A pair of locking pliers needs its moving lower jaw, 300,000 a year. Take the jaw pivot as datum and the line on which the jaws meet as horizontal. Rivets of 3.88 mm pass through that pivot and a second one, 6.5 mm ahead and 20.4 mm below; at each, sheet-steel cheeks stand 5.0 mm apart. The hardest squeeze brings 5,700 N to the lower pivot and 7,800 N to the upper. The fixed jaw arches 6.3 mm above the pivot. Its tip meets this one 57.8 mm ahead, its toothed face mirrors this one, and its 2 mm wide anvil, 11.3 to 19.2 mm ahead, lies 0.05 mm above the line. A spring hook, 3.6 mm across inside and of 0.6 mm wire, pulls rearward from about 1 mm ahead and 11.8 mm below. The jaw takes 1,000 N near a tip under 4 mm wide, grips round work and 5 mm flats, cuts soft wire and carries the size mark.

One forging of 42CrMo4 at 54 HRC does the gripping, the cutting and the levering. Its body is 4.8 mm thick, which leaves 0.1 mm a side between the cheeks, and rounded lobes surround two holes reamed to 4 mm. The lobe over the main pivot stays about 0.8 mm clear of the fixed jaw's arch.

The nose grows from 3.4 mm wide at the tip to 8 mm at the root, which keeps bending near 430 MPa at 1,000 N. Its fine teeth lie at 2.4 degrees, so mirrored faces are parallel at 4.8 mm; a coarse hollow behind them holds round work. The blade is 7.8 mm long, bevelled 35 degrees on each side, with its edge on the meeting line.

The hook couldn't close round 4.8 mm of steel, so the spring's eye is thinned to a 2.2 mm web. A shallow panel takes the size mark. Teeth and blade are broached with the jaw located on its pivot holes; joint faces, flanks and edge are ground after hardening, before nickel plating.

CAD program (FreeCAD, mm):

```python
"""Moving jaw."""

import FreeCAD as App
import Part
from FreeCAD import Vector
from math import cos, degrees, radians, sin, tan

A = Vector(0, -1.5, 0)  # moving jaw in fixed handle
B = Vector(-4, -22.5, 0)  # lower handle on moving jaw
HOLE = 4
JAW_TILT, PLATE, DRAFT, JAW_EDGE = 7, 4.8, 5, 0.4
TIP, NOSE_END, TIP_WIDE, FLANK_TAPER = -57.8, -20.3, 3.4, 3.5
NOSE = [(TIP, 0, 0), (TIP, -3.6, 0.8), (NOSE_END, -12.6, 7.3), (NOSE_END, 0, 0)]
FINE_TEETH, FINE_PITCH, FINE_FIRST, FACE_SLOPE, TOOTH_ANGLE = 24, 1.05, (-57, -0.7), 2.4, 82
GULLETS = [
    (FINE_FIRST[0] + i * FINE_PITCH * cos(radians(FACE_SLOPE)), FINE_FIRST[1] - i * FINE_PITCH * sin(radians(FACE_SLOPE)))
    for i in range(FINE_TEETH)
]
GULLETS += [(-31.6, -2.1), (-30.2, -2.5), (-28.5, -2.9), (-26.7, -3.2), (-24.9, -3.2), (-23.1, -3), (-21.3, -2.5)]
CUTTER_END, ANVIL, RELIEF, RELIEF_HIGH, EDGE_BEVEL = -11.3, 2, 14, 4.4, 35
MOVING_JAW = [(-32, 0, 0), (-32, -9.2, 0), (-26, -11.2, 0), (-20.2, -11.7, 7), (-7.6, -26.1, 4.3), (-1.4, -22, 4.3), (-2.2, -16.2, 1.5),
              (2.1, -14.2, 3), (2, -6, 5), (5.4, -2, 4), (5.4, 5.2, 5), (-4.3, 5.2, 4), (-6.2, -0.7, 1.5), (CUTTER_END + 0.5, 0, 0)]  # lobes
ARM, TILT = B - A, radians(-JAW_TILT)
JAW_B = (ARM.x * cos(TILT) - ARM.y * sin(TILT), ARM.x * sin(TILT) + ARM.y * cos(TILT))
EYE, EYE_HOLE, EYE_WEB, EYE_RECESS = (-1, -11.8), 3.2, 2.2, 8.8
PANEL_AT, PANEL, PANEL_TILT, PANEL_DEEP = (-12.5, -12.2), (8.6, 3.8), -52, 0.4


def outline(corners, inset=0, z=0):
    """The edges of a closed outline through counterclockwise (x, y, radius) corners, moved in by inset."""
    points = [Vector(x, y, z) for x, y, _ in corners]
    rounds = []
    for i in range(len(corners)):
        corner, radius = points[i], corners[i][2]
        back = (points[i - 1] - corner).normalize()
        ahead = (points[(i + 1) % len(points)] - corner).normalize()
        half = back.getAngle(ahead) / 2
        bisector = (back + ahead).normalize()
        turn = 1 if ahead.cross(back).z > 0 else -1  # -1 at a hollow corner
        corner = corner + bisector * (turn * inset / sin(half))
        if radius == 0:
            rounds.append((corner, None, corner))
            continue
        radius -= turn * inset
        start = corner + back * (radius / tan(half))
        middle = corner + bisector * (radius / sin(half) - radius)
        end = corner + ahead * (radius / tan(half))
        rounds.append((start, middle, end))

    edges = []
    for i, (start, middle, end) in enumerate(rounds):
        if middle is not None:
            edges.append(Part.Arc(start, middle, end).toShape())
        edges.append(Part.makeLine(end, rounds[(i + 1) % len(rounds)][0]))
    return edges


def drafted(corners, high, draft=DRAFT):
    """A solid on the outline, with flat walls and conical rounds that lean in by the draft."""
    foot = outline(corners)
    top = outline(corners, high * tan(radians(draft)), high)
    faces = [Part.Face(Part.Wire(foot)), Part.Face(Part.Wire(top))]
    for low, up in zip(foot, top):
        a, b = [v.Point for v in low.Vertexes]
        c, d = [v.Point for v in up.Vertexes]
        if isinstance(low.Curve, Part.Circle):
            angle = degrees(low.LastParameter - low.FirstParameter)
            faces += Part.makeLine(a, c).revolve(low.Curve.Center, low.Curve.Axis, angle).Faces
        else:
            faces.append(Part.Face(Part.makePolygon([a, b, d, c, a])))

    skin = Part.makeCompound(faces)
    skin.sewShape()
    shell = skin.Shells[0]
    if shell.Volume < 0:  # the faces look inwards
        faces = shell.Faces
        for face in faces:
            face.reverse()
        shell = Part.Shell(faces)
    return Part.Solid(shell)


def prism(points, along):
    return Part.Face(Part.makePolygon(points + [points[0]])).extrude(along)


def jaw_forging(plate, nose):
    """A plate with the thicker, tapered nose on it."""
    nose_wide = TIP_WIDE / 2 + (NOSE_END - TIP) * tan(radians(FLANK_TAPER))
    flank = prism(
        [Vector(x, -20, z) for x, z in [(TIP, TIP_WIDE / 2), (NOSE_END, nose_wide), (NOSE_END, PLATE + 1), (TIP, PLATE + 1)]],
        Vector(0, 40, 0),
    )
    beak = drafted(nose, PLATE).cut(flank)

    # the cutter's relief
    length, width, spread = 2 * (CUTTER_END - NOSE_END), 2 * RELIEF_HIGH, 2 * 4 * tan(radians(25))
    sections = []
    for x, y, z in [(length / 2, width / 2, 0), ((length + spread) / 2, (width + spread) / 2, 4)]:
        sections.append(Part.makePolygon([Vector(-x, -y, z), Vector(x, -y, z), Vector(x, y, z), Vector(-x, y, z), Vector(-x, -y, z)]))
    relief = Part.makeLoft(sections, True, True)
    relief.Placement = App.Placement(Vector(NOSE_END, 0, ANVIL / 2), App.Rotation(Vector(1, 0, 0), -RELIEF))

    eye = Part.makeCone(EYE_RECESS / 2, EYE_RECESS / 2 + 2.5 * tan(radians(30)), 2.5, Vector(*EYE, EYE_WEB / 2))
    x, y = PANEL[0] / 2, PANEL[1] / 2
    panel = drafted([(-x, -y, 0.8), (x, -y, 0.8), (x, y, 0.8), (-x, y, 0.8)], 2.5, -30)
    panel.Placement = App.Placement(Vector(*PANEL_AT, PLATE / 2 - PANEL_DEEP), App.Rotation(Vector(0, 0, 1), PANEL_TILT))

    half = drafted(plate, PLATE / 2)
    rim = [e for e in half.Edges if e.CenterOfMass.z > PLATE / 2 - 1e-4 and abs(e.CenterOfMass.y) > 1]
    half = half.makeChamfer(JAW_EDGE, rim).cut(relief).fuse(beak).cut(eye).cut(panel)
    return half.fuse(half.mirror(Vector(0, 0, 0), Vector(0, 0, 1)))


def gullets():
    """The saw-toothed cutter: a vee at each gullet, meeting its neighbours at the crests."""
    slope = tan(radians(TOOTH_ANGLE / 2))
    (first_x, first_y), (last_x, last_y) = GULLETS[0], GULLETS[-1]
    points = [(first_x - 4 * slope, first_y + 4), GULLETS[0]]
    for (x0, y0), (x1, y1) in zip(GULLETS, GULLETS[1:]):
        crest = ((x0 + x1 + (y1 - y0) * slope) / 2, (y0 + y1 + (x1 - x0) / slope) / 2)
        points += [crest, (x1, y1)]
    points.append((last_x + 4 * slope, last_y + 4))
    return prism([Vector(x, y, -PLATE) for x, y in points], Vector(0, 0, 2 * PLATE))


# the cutter's edge
bevel = 2 / tan(radians(EDGE_BEVEL))
cutter = prism(
    [Vector(NOSE_END, y, z) for y, z in [(0, 0), (-bevel, 2), (1, 2), (1, -2), (-bevel, -2)]],
    Vector(CUTTER_END - NOSE_END, 0, 0),
)

pivots = [Part.makeCylinder(HOLE / 2, 2 * PLATE, Vector(x, y, -PLATE)) for x, y in [(0, 0), JAW_B]]
eye_hole = Part.makeCylinder(EYE_HOLE / 2, 2 * PLATE, Vector(*EYE, -PLATE))

result = jaw_forging(MOVING_JAW, NOSE).cut(gullets()).cut(cutter)
for hole in pivots + [eye_hole]:
    result = result.cut(hole)
Part.show(result)
```
